The floating cover of a robotic mower rests on four sprung posts, and this part forms the upper end of each; that makes 80,000 a year. Measured upward from the centre of the post's lower ball joint, a 6 mm steel stud ends at 62 mm, with its last 10 mm knurled. A centring spring, 22 mm outside and 17 mm inside, presses up at 40 mm with 31 N. The cover's rubber socket holds a 13 mm ball centred at 61 mm, through a mouth 11.6 mm wide that is 3.6 mm below that centre, and the post leans up to 9.5° to every side as the cover is bumped. It works in damp and dust and is never greased.

One piece has to be a ball, a spring seat and a grip on the stud. Acetal slides on rubber and steel without grease and takes up hardly any water. It is injection moulded, split along the axis so that the ball draws, with a slide for the stud's bore.

The 13 mm ball snaps through the 11.6 mm mouth. The neck is about 9.9 mm thick just below the ball, so the post can lean its full 9.5° without touching the rubber.

A flange 25 mm across takes the spring. Its whole width keeps the spring's end flat until a push tips the post, which gives the cover a firm centre. A 16.6 mm stub centres the spring's 17 mm bore.

The bore is 5.92 mm over the top 10 mm, where it grips the knurl, and wider below, so the cap goes on easily and is pressed only at the end. A ring groove in the stub keeps the wall even.

The part in FreeCAD (millimetres):

```python
"""Post cap, upright on the z axis; the centre of the post's lower ball joint lies at z = 145."""

import math
import FreeCAD as App
import Part
from FreeCAD import Vector

WALL = 3
PIN_DRAFT = 0.6
FOOT_Z = (108, 146)
POST_TOP_Z = 206
POST_SEAT_Z = 185
STUD_D = 6
STUD_GRIP = 10
CAP_BALL = 13
POST_SPRING = (2.5, 22, 6, 40, POST_SEAT_Z - FOOT_Z[1] - WALL)


def tan(degrees):
    return math.tan(math.radians(degrees))


def section(*corners):
    """Half the section of a round piece: corners (r, z) or (r, z, radius)."""
    points = [Vector(c[0], 0, c[1]) for c in corners]
    runs = []
    for k, p in enumerate(points):
        if len(corners[k]) > 2:
            r = corners[k][2]
            u = (p - points[k - 1]).normalize()
            v = (points[(k + 1) % len(points)] - p).normalize()
            half = u.getAngle(v) / 2
            inward = (v - u).normalize()
            runs.append([p - u * (r * math.tan(half)), p + inward * (r * (1 / math.cos(half) - 1)), p + v * (r * math.tan(half))])
        else:
            runs.append([p])
    edges = []
    for run, following in zip(runs, runs[1:] + runs[:1]):
        if len(run) > 1:
            edges.append(Part.Arc(*run).toShape())
        edges.append(Part.LineSegment(run[-1], following[0]).toShape())
    return Part.Face(Part.Wire(edges))


def revolve(profile):
    return profile.revolve(Vector(0, 0, 0), Vector(0, 0, 1), 360)


def cap_bore():
    z0, stub = POST_SEAT_Z - 3, POST_SPRING[1] / 2 - POST_SPRING[0] - 0.2
    foot = Vector(0, 0, z0)
    r, height = (STUD_D + 0.4) / 2, POST_TOP_Z + 1 - STUD_GRIP - z0
    return [
        Part.makeCone(r, r - height * tan(PIN_DRAFT), height, foot),
        Part.makeCylinder((STUD_D - 0.08) / 2, POST_TOP_Z + 1 - z0, foot),
        revolve(section((STUD_D / 2 + 1.8, z0), (stub - 1.9, z0), (stub - 2.1, POST_SEAT_Z + 0.5), (STUD_D / 2 + 2, POST_SEAT_Z + 0.5))),
    ]


z, stub, neck = POST_SEAT_Z, POST_SPRING[1] / 2 - POST_SPRING[0] - 0.2, 4.8
cap = revolve(section(
    (0, z - 3),
    (stub - 0.3, z - 3),
    (stub, z - 0.15),
    (POST_SPRING[1] / 2 + 1.5, z + 0.1),
    (POST_SPRING[1] / 2 + 1.5, z + 2.4),
    (neck + 0.6, z + WALL, 1),
    (neck, POST_TOP_Z),
    (0, POST_TOP_Z),
))
cap = cap.fuse(Part.makeSphere(CAP_BALL / 2, Vector(0, 0, POST_TOP_Z))).removeSplitter()
for tool in cap_bore():
    cap = cap.cut(tool)

result = cap.removeSplitter()
Part.show(result)
```
